This plate carries the electronics in a drone's sealed hull, 132 x 262 mm inside with 11 mm corners. Origin at the hull's centre, y forward, mm.
- It rests on eight M3 posts at (±46; ±82/±116).
- Four 8 mm pillars rise through it at (±30, ±45).
- Battery, 0.5 kg, 47 wide and 145 long, centred; two 16 mm straps at y ±58 pass under the plate.
- Two U-shaped battery stops rise from below, each 56 wide, from y ±69.5 to ±77; wall 2.5, cheeks 4.
- Computer: four M2.5 clinch standoffs, 4.2 holes, at x -52 and -29, y ±29.
- Five speed controllers, 17 x 32, taped on at (±45, ±56) and (45, -16); the plate must spread their heat.
- Cable bundles pass the edge at y -106 and 101 on both sides, at y 20 on the right, and at the middle of each end.

20 a year.

Heat decides the material. The controllers sit in closed air, so the plate has to carry their heat away and spread it, which plastic wouldn't do. I cut it from 1.5 mm 5052 aluminium: it conducts well, resists corrosion if the hull ever leaks, and takes clinched standoffs. Every feature is an outline, so one laser cut makes the part flat. Then all its edges are deburred, because leads and straps lie on them, and the four standoffs are clinched in.

At 112 x 242 mm it leaves 10 mm to the hull all round, but for a step beside the computer, so it drops in past the leads. The pillars get holes with 0.5 mm of play a side, and the battery stops get U-shaped openings with the same play. The eight post holes are lengthwise slots, 3.4 mm wide and 4.2 mm long. Round holes of 3.4 mm would give an M3 stud 0.2 mm a side, while the hull is a nylon print that can be 0.3% off in length, which is 0.35 mm at y ±116. The slots give 0.6 mm each way.

Each strap has a pair of slots 18 mm long and 2 mm wide, 48.2 mm apart, close against the battery's sides. Notches 10 mm wide and 10 mm deep let the cable bundles rise past the edge, so connectors can be fitted in the hull before the plate goes in.

The left edge steps out by 3 mm, to x -59, from y -36 to 36, for the two computer standoffs at x -52. A straight edge would lie 4 mm from their centres, and a clinched standoff in a 4.2 mm hole needs about 6 mm, or the edge bulges and the grip is poor. With the step they have 7 mm. That still leaves 7 mm to the hull there.

CAD program (CadQuery, mm):

```python
"""Tray."""

import cadquery as cq

SIDES = (1, -1)
M3_CLEAR = 3.4
SLOT_TRAVEL = 0.8  # the printed hull can be 0.3% off in length
PILLAR_X, PILLAR_Y, PILLAR_D = 30, 45, 8  # carry the lid under pressure
PILLARS = [(a * PILLAR_X, b * PILLAR_Y) for a in SIDES for b in SIDES]
AFT_PORT_Y = -106
FORE_PORT_Y = 101
CAMERA_PORT_Y = 20
TRAY_W, TRAY_L, TRAY_T, TRAY_R, NOTCH = 112, 242, 1.5, 6, 10
STEP, STEP_L, STEP_R = 3, 72, 2  # the left edge steps out beside the computer's standoffs
BOARD_Y = 99
BOARD_HOLES = [(a * 46, b * 17) for a in SIDES for b in SIDES]
STANDOFFS = [(x, s * BOARD_Y + y) for s in (-1, 1) for x, y in BOARD_HOLES]
BATTERY_W = 47
BATTERY_L = 145
END_PAD_T = 3
END_PAD_SQUEEZE = 1
STOP_T = 2.5
STOP_L = 7.5
STOP_CHEEK = 4
STOP_Y, STOP_W = BATTERY_L / 2 + END_PAD_T - END_PAD_SQUEEZE, BATTERY_W + 1
BELT_Y, BELT_W, BELT_T = 58, 16, 1.2
BELT_X = BATTERY_W / 2 + BELT_T / 2
COMPUTER_X = -40.5
CLINCH_D = 4.2
COMPUTER_HOLES = [(a * 11.5, b * 29) for a in SIDES for b in SIDES]  # 58 x 23, M2.5

THRUSTER_PORTS = [(s, y) for s in SIDES for y in (AFT_PORT_Y, FORE_PORT_Y)]
CAMERA_PORT = (1, CAMERA_PORT_Y)
SOCKET_PORTS = [*THRUSTER_PORTS, CAMERA_PORT]


def battery_stops(play=0):
    """Outline of the two stops: a wall across each end of the battery, with a cheek at either side."""
    pocket = (
        cq.Workplane("XY")
        .center(0, STOP_Y - play - STOP_L / 2)
        .rect(STOP_W - 2 * play, STOP_L)
        .extrude(TRAY_T)
    )
    stop = (
        cq.Workplane("XY")
        .center(0, STOP_Y + STOP_T - STOP_L / 2)
        .rect(STOP_W + 2 * (STOP_CHEEK + play), STOP_L + 2 * play)
        .extrude(TRAY_T)
        .edges("|Z")
        .fillet(1 + play)
        .cut(pocket)
    )
    return stop.mirror("XZ", union=True)


# keeps the clinched standoffs 7 from the edge
step = (
    cq.Workplane("XY")
    .center(-TRAY_W / 2, 0)
    .rect(2 * STEP, STEP_L)
    .extrude(TRAY_T)
    .edges("|Z")
    .fillet(STEP_R)
)

tray = (
    cq.Workplane("XY")
    .rect(TRAY_W, TRAY_L)
    .extrude(TRAY_T)
    .edges("|Z")
    .fillet(TRAY_R)
    .union(step)
    .cut(battery_stops(0.5))
    .faces(">Z")
    .workplane(origin=(0, 0, 0))
    .pushPoints(PILLARS)
    .circle(PILLAR_D / 2 + 0.5)
    .cutThruAll()
    .pushPoints(STANDOFFS)
    .slot2D(SLOT_TRAVEL + M3_CLEAR, M3_CLEAR, 90)
    .cutThruAll()
    .pushPoints([(COMPUTER_X + x, y) for x, y in COMPUTER_HOLES])
    .circle(CLINCH_D / 2)
    .cutThruAll()
    .rarray(2 * BELT_X, 2 * BELT_Y, 2, 2)
    .slot2D(BELT_W + 2, 2, 90)
    .cutThruAll()
    # notches that pass the bulkheads' leads
    .pushPoints([(s * TRAY_W / 2, y) for s, y in SOCKET_PORTS])
    .slot2D(2 * NOTCH, NOTCH)
    .cutThruAll()
    .pushPoints([(0, s * TRAY_L / 2) for s in SIDES])
    .slot2D(2 * NOTCH, NOTCH, 90)
    .cutThruAll()
)

result = tray
```
